- Moving plate of a sanding head; floats 10 mm either way. 200 a year; wood dust.
- Datum: guide-block faces; centre line between rails; heights downward from the upper blocks' middle. All mm.
- Four guide blocks, 27 wide, at ±59, heights 0 and 120; M3 on 20 x 20. One rail locates; the other side needs 0.2 play.
- Fixed slide body behind: 140 wide, front 2.5 behind datum. 2.5 felt seals its sides.
- In front, spindle block: M6 at ±67, heights 102 and 152; 5 mm pins at (62, 85), (−56, 159), the second a diamond pin with a 7 x 1.5 collar.
- Behind: drive lug, M5 at ±10, height 95; buffers, M6 at (36, −28), (±36, 152).
- Board: M3 on 82 x 72 round (24, −7). Hood: M4 from both sides, heights −39 and 63.
- Leads of 7 and 5 mm and a 3 mm earth wire from the slide at −35, heights −33, −9 and −38.5; thin ones across ±40 near 51.
- Pad, 457 down and 85 in front: 60 N sideways, up to 290 N upward. The cylinder pushes the lug down, 33 behind datum.

Almost everything that floats in the head bolts to this plate, so it is milled from 6061, with its pin holes and bearing faces cut true to each other.

The side force at the pad acts 457 mm below the upper blocks. It loads the lower pair sideways with 60 × 457 / 120 ≈ 230 N. The pressing force acts 118 mm in front of the cylinder, and loads each pair fore and aft with 290 × 118 / 120 ≈ 285 N. Together they put about 365 N on the lower pair, which is light. The screws set the 10 mm thickness: it holds M6 threads, and sinks the lug's M5 heads 5.2 mm with 4.8 mm left under them.

The edges turn back as skirts, 16 mm deep, over the rails. They overlap the slide's sides and hold the felt that keeps dust out. One skirt's inner face is the shoulder for the locating blocks. The channel is 0.2 mm wider than the blocks' spread, so the other pair finds its own place.

A 20 x 56 mm slot passes the two leads and the earth wire from the slide, which shift 10 mm either way against the plate. Above the 7 mm lead the earth wire has only 9 mm over it, and could rub on the slot's end. It must be tied beside that lead, which has 12.5 mm. A second slot, 84 x 30 mm, takes the thin ones.

The model, in FreeCAD:

```python
"""Carriage. X points forward, with the guide-block faces at 23; Y runs across from the centre line between the rails;
Z points up, with the upper blocks' middle at -105."""

import FreeCAD as App
import Part
from FreeCAD import Vector

STROKE = 20  # float of the head
PITCH = {3: 0.5, 4: 0.7, 5: 0.8, 6: 1, 8: 1.25, 10: 1.5, 12: 1.75, 14: 2, 16: 2}
CLEARANCE = {3: 3.4, 4: 4.5, 5: 5.5, 6: 6.6, 8: 9, 10: 11, 12: 13.5}
COUNTERBORE = {3: 6.5, 4: 8, 5: 10, 6: 11, 8: 14}
PIN_D = 5
PIN_SEAT = (8, 1.6)
TRAY_ENDS = (-59, -275)
RAIL_X = 10
RAIL_Y = 59
GUIDES = (-105, -225)
GUIDE_W = 27
GUIDE_FLOAT = 0.2
STOP_D = 16
STOP_Y = 36
CARRIAGE_X, CARRIAGE_W, CARRIAGE_Z = (23, 33), 156, (-45, -290)
LUG_Z = (-192, -208)
LEAD_WAYS = [((20, 56), (-33, -84)), ((84, 30), (0, -156))]  # through the carriage
BLOCK_Z = (-180, -272)
HEAD_BOARD = (90, 80)
HEAD_BOARD_AT = (24, -98)


def point(axis, level, spot=(0, 0)):
    """A point at that level along X, Y or Z; spot holds the other two coordinates, in their order."""
    i = "XYZ".index(axis)
    return Vector(*spot[:i], level, *spot[i:])


def grid(w, h, spot=(0, 0)):
    """The four corners of a rectangle."""
    return [(spot[0] + a * w / 2, spot[1] + b * h / 2) for a, b in ((1, 1), (-1, 1), (-1, -1), (1, -1))]


def slab(start, end, size, spot=(0, 0), r=0):
    """A rectangular block along X from start to end, with corner radius r."""
    length = abs(end - start)
    corner = Vector(min(start, end), spot[0] - size[0] / 2, spot[1] - size[1] / 2)
    box = Part.makeBox(length, size[0], size[1], corner)
    if not r:
        return box
    return box.makeFillet(r, [e for e in box.Edges if abs(e.BoundBox.XLength - length) < 0.01])


def drilled(axis, mouth, floor, d, spots, head=(0, 0)):
    """Round holes sunk along an axis from mouth to floor at each spot; head is the counterbore: across, deep."""
    inward = point(axis, floor - mouth)
    holes = []
    for spot in spots:
        start = point(axis, mouth, spot)
        hole = Part.makeCylinder(d / 2, abs(floor - mouth), start, inward)
        if head[0]:
            hole = hole.fuse(Part.makeCylinder(head[0] / 2, head[1], start, inward))
        holes.append(hole)
    return holes


def tapped(axis, mouth, floor, m, spots):
    """Threaded holes, with the tapping drill two pitches deeper."""
    inward = point(axis, floor - mouth)
    ends = [Part.makeCylinder((m - PITCH[m]) / 2, 2 * PITCH[m], point(axis, floor, spot), inward) for spot in spots]
    return [hole.fuse(end) for hole, end in zip(drilled(axis, mouth, floor, m, spots), ends)]


def bolted(axis, mouth, floor, m, spots, sunk):
    """Counterbored clearance holes for screws of thread m."""
    return drilled(axis, mouth, floor, CLEARANCE[m], spots, (COUNTERBORE[m], sunk))


GUIDE_SPOTS = [(s * RAIL_Y, z) for s in (1, -1) for z in GUIDES]
LUG_BOLTS = [(s * 10, sum(LUG_Z) / 2) for s in (1, -1)]
BLOCK_BOLTS = grid(134, 50, (0, sum(BLOCK_Z) / 2 - 6))
HOOD_BOLTS = [(sum(CARRIAGE_X) / 2, z) for z in (-66, -168)]
HEAD_BOARD_BOLTS = grid(HEAD_BOARD[0] - 8, HEAD_BOARD[1] - 8, HEAD_BOARD_AT)
SKIRT_X = RAIL_X - 3
CHANNEL = slab(SKIRT_X, CARRIAGE_X[0], (2 * RAIL_Y + GUIDE_W + GUIDE_FLOAT, 272), (-GUIDE_FLOAT / 2, sum(CARRIAGE_Z) / 2))  # leaves a skirt over each rail
STOPS = [(STOP_Y, TRAY_ENDS[0] - (STROKE + STOP_D) / 2), *[(s * STOP_Y, TRAY_ENDS[1] + (STROKE + STOP_D) / 2) for s in (1, -1)]]
BLOCK_PINS = [(62, BLOCK_Z[0] - 10), (-56, BLOCK_Z[1] + 8)]

lead_ways = [slab(CARRIAGE_X[1], CARRIAGE_X[0] - 1, size, spot, 9) for size, spot in LEAD_WAYS]
holes = [
    # guide screws
    *bolted("X", CARRIAGE_X[1], CARRIAGE_X[0] - 1, 3, [p for spot in GUIDE_SPOTS for p in grid(20, 20, spot)], 3),
    # lug screws
    *bolted("X", CARRIAGE_X[1], CARRIAGE_X[0] - 1, 5, LUG_BOLTS, 5.2),
    # spindle screws
    *tapped("X", CARRIAGE_X[1], CARRIAGE_X[0] - 2, 6, BLOCK_BOLTS),
    # round pin, diamond pin
    *drilled("X", CARRIAGE_X[1], CARRIAGE_X[0] - 1, PIN_D, BLOCK_PINS[:1]),
    *drilled("X", CARRIAGE_X[1], CARRIAGE_X[0] - 1, PIN_D, BLOCK_PINS[1:], PIN_SEAT),
    # stop screws
    *tapped("X", CARRIAGE_X[1], CARRIAGE_X[0] - 2, 6, STOPS),
    # board posts
    *tapped("X", CARRIAGE_X[1], CARRIAGE_X[0] - 1, 3, HEAD_BOARD_BOLTS),
    # near hood screws, far hood screws
    *tapped("Y", CARRIAGE_W / 2, CARRIAGE_W / 2 - 9, 4, HOOD_BOLTS),
    *tapped("Y", -CARRIAGE_W / 2, 9 - CARRIAGE_W / 2, 4, HOOD_BOLTS),
]

part = slab(SKIRT_X, CARRIAGE_X[1], (CARRIAGE_W, CARRIAGE_Z[0] - CARRIAGE_Z[1]), (0, sum(CARRIAGE_Z) / 2), 2)
part = part.cut(CHANNEL)
part = part.cut(lead_ways)
part = part.cut(holes)

result = part.removeSplitter()
Part.show(result)
```
